In a robot's joints, small ball bearings press on the backs of toothed belts to wrap them further round their pulleys. Design the post that holds one such bearing, 6 mm bore, 19 mm outside and 6 mm wide, on a flat aluminium wall with an M4 thread. The 6 mm wide belt runs from 5 to 11 mm above the wall, and an M4 button screw with a 7.6 mm head closes the stack. The bearing's inner ring is about 10 mm across, and only that ring may be touched. The belt presses sideways with up to 65 N. Sixteen are needed a year, for dry indoor use.

The post has to lift the bearing to the belt and let one screw hold everything. Sixteen pieces round a single axis are lathe work, and stainless 303 cuts cleanly and needs no coating.

A 9 mm foot, 5 mm high, brings the bearing level with the belt and stays within the inner ring. The journal above is 5.98 mm, a slip fit. It is 5.7 mm long and ends 0.3 mm below the bearing's top, so that the screw head clamps the ring and not the post. A gap of 0.1 mm would be too small: a standard bearing's ring may be up to 0.12 mm under its 6 mm width, and at 5.88 mm a 5.9 mm journal would stop the head and leave the ring loose by 0.02 mm. The 5.7 mm journal still leaves 0.18 mm under the head there.

The 4.2 mm bore leaves a journal wall of 0.9 mm. With 65 N acting 3 mm above the shoulder, the bending moment is 195 N mm on a section modulus of 16 mm³, or 12 MPa. The thin wall is no concern.

The part in build123d (millimetres):

```python
"""Idler post."""

import math
from collections import namedtuple
from build123d import *

SLIP = 0.02
Belt = namedtuple("Belt", "width thick lift")  # lift: from the wall to the belt, over the screw heads
BELTS = {3: Belt(6, 1.2, 5), 2: Belt(6, 0.9, 5), 1.5: Belt(3, 0.6, 2.8)}  # by pitch
BEARINGS = {"6002": (15, 32, 9), "6802": (15, 24, 5), "6800": (10, 19, 5), "684": (4, 9, 4), "626": (6, 19, 6)}
IDLER, IDLER_FOOT, IDLER_HOLE = "626", 9, 4.2
AXES = {"x": Vector(1, 0, 0), "y": Vector(0, 1, 0), "z": Vector(0, 0, 1)}
HERE = [(0, 0)]


def sin(degrees):
    return math.sin(math.radians(degrees))


def cos(degrees):
    return math.cos(math.radians(degrees))


def spot(axis, w, u=0, v=0):
    """The point at w along the axis; u and v are the other two coordinates, in their order."""
    return Vector(*{"x": (w, u, v), "y": (u, w, v), "z": (u, v, w)}[axis])


def aim(axis, w, way, at=(0, 0), turn=0):
    """A place whose z points that way along the axis."""
    return Plane(spot(axis, w, *at), spot(axis, 0, cos(turn), sin(turn)), AXES[axis] * way).location


def turned(profile):
    """The solid of a half section (radius, z) about z."""
    return Solid.revolve(Face(Wire.make_polygon([(r, 0, z) for r, z in profile])), 360, Axis.Z)


def holes(axis, w, way, points, profile):
    """Holes of a half section (radius, depth), entered at w and running that way."""
    tool = turned([(0, 0), *profile] + ([(0, profile[-1][1])] if profile[-1][0] else []))
    add([aim(axis, w, way, p) * tool for p in points], mode=Mode.SUBTRACT)


def drilled(axis, w, way, points, d, depth):
    holes(axis, w, way, points, [(d / 2, 0), (d / 2, depth)])


bore, _, width = BEARINGS[IDLER]
r, lift = (bore - SLIP) / 2, BELTS[3].lift
with BuildPart() as post:
    add(turned([(0, 0), (IDLER_FOOT / 2, 0), (IDLER_FOOT / 2, lift), (r, lift), (r, lift + width - 0.6), (r - 0.3, lift + width - 0.3), (0, lift + width - 0.3)]))  # the bearing's ring may be 0.12 under its width
    drilled("z", 0, 1, HERE, IDLER_HOLE, lift + width)

result = post.part
```
